Needed: the link between a motor shaft and the floating disc of its holding brake. Measure from the shaft shoulder, backward.
- Shaft 6.98 mm with a 2 x 2 x 8 key, standing 0.8 mm proud and centred at 4.5. The shoulder stops the part at 0; a circlip holds it at 9.
- Disc: square hole 13.5 mm, corner radius 1.25, between 2.75 and 7.75. It must slide 0.3 mm either way.
- In front of the disc lies a plate with a 12 mm bore, up to 2.25, that does not turn.
- The brake is already assembled when this part is pushed in from the back, through a 24 mm opening.
- Torque 1.6 N m both ways; play between disc and hub below 0.6°.
- Dry, with brake dust. 1,000 a year.

A square drives the disc and lets it slide, with no teeth to cut. At 13.45 mm across flats it has 0.05 mm of play. The corners are turned to 17.5 mm, which keeps them 0.28 mm off the radii in the disc's hole on the diagonal and puts their edges 5.6 mm from the middle of each flat. The hole's flats end at 5.5 mm, so the edges touch just where the radii begin. That makes 0.47° of total play.

Because the hub enters a closed brake, its front is a round neck, 11 mm across and 2.6 mm long, that passes into the front plate's 12 mm bore. A short cone behind it leads the square into the disc. About 4 mm of full square then carries the torque.

I start from bright square C45 bar: turn corners, neck and cone, ream the bore, broach the keyway and grind the flats, since they set the play. The keyway lies under the middle of a flat, with 2.2 mm of steel over it. In the neck only 0.9 mm is left at the keyway's corners, the thinnest place. Blackening without oil holds rust back only a little, and oil must stay off the brake's disc, so the hub relies on its dry place.

The part in CadQuery (millimetres):

```python
"""Brake hub. Its neck reaches into the armature's bore, and the cone behind this leads the square into the disc."""

import cadquery as cq

HUB_SEAT_D = 7
HUB_KEY_WIDE = 2
KEYWAY_DEPTH = 1
DISC_SQUARE = 13.5
DISC_PLAY = 0.05
HUB_L = 9
HUB_SQUARE = DISC_SQUARE - DISC_PLAY
HUB_D = 17.5
HUB_CHAMFER = 0.5
HUB_LEAD_IN = 0.2
HUB_NECK_D, HUB_NECK_L, HUB_CONE_L = 11, 2.6, 1.2


def step_down(d, z, chamfer_size=0.3):
    return [(d, z - chamfer_size), (d - 2 * chamfer_size, z)]


def step_up(d, z, chamfer_size=0.3):
    return [(d - 2 * chamfer_size, z), (d, z + chamfer_size)]


HUB_OUTSIDE = [*step_up(HUB_NECK_D, 0), (HUB_NECK_D, HUB_NECK_L), (HUB_D, HUB_NECK_L + HUB_CONE_L), *step_down(HUB_D, HUB_L, HUB_CHAMFER)]
HUB_BORE = [(HUB_SEAT_D + 2 * HUB_LEAD_IN, 0), (HUB_SEAT_D, HUB_LEAD_IN), (HUB_SEAT_D, HUB_L - HUB_LEAD_IN), (HUB_SEAT_D + 2 * HUB_LEAD_IN, HUB_L)]


def turned(outline):
    """The solid between a turned outline and the axis."""
    points = [(0, outline[0][1]), *[(d / 2, z) for d, z in outline], (0, outline[-1][1])]
    return cq.Workplane("XZ").polyline(points).close().revolve(360, (0, 0), (0, 1))


square = cq.Workplane("XY").rect(HUB_SQUARE, HUB_SQUARE).extrude(HUB_L)
keyway = cq.Workplane("XY").box(HUB_SEAT_D / 2 + KEYWAY_DEPTH, HUB_KEY_WIDE, HUB_L, centered=(False, True, False))

result = turned(HUB_OUTSIDE).cut(turned(HUB_BORE)).intersect(square).cut(keyway)
```
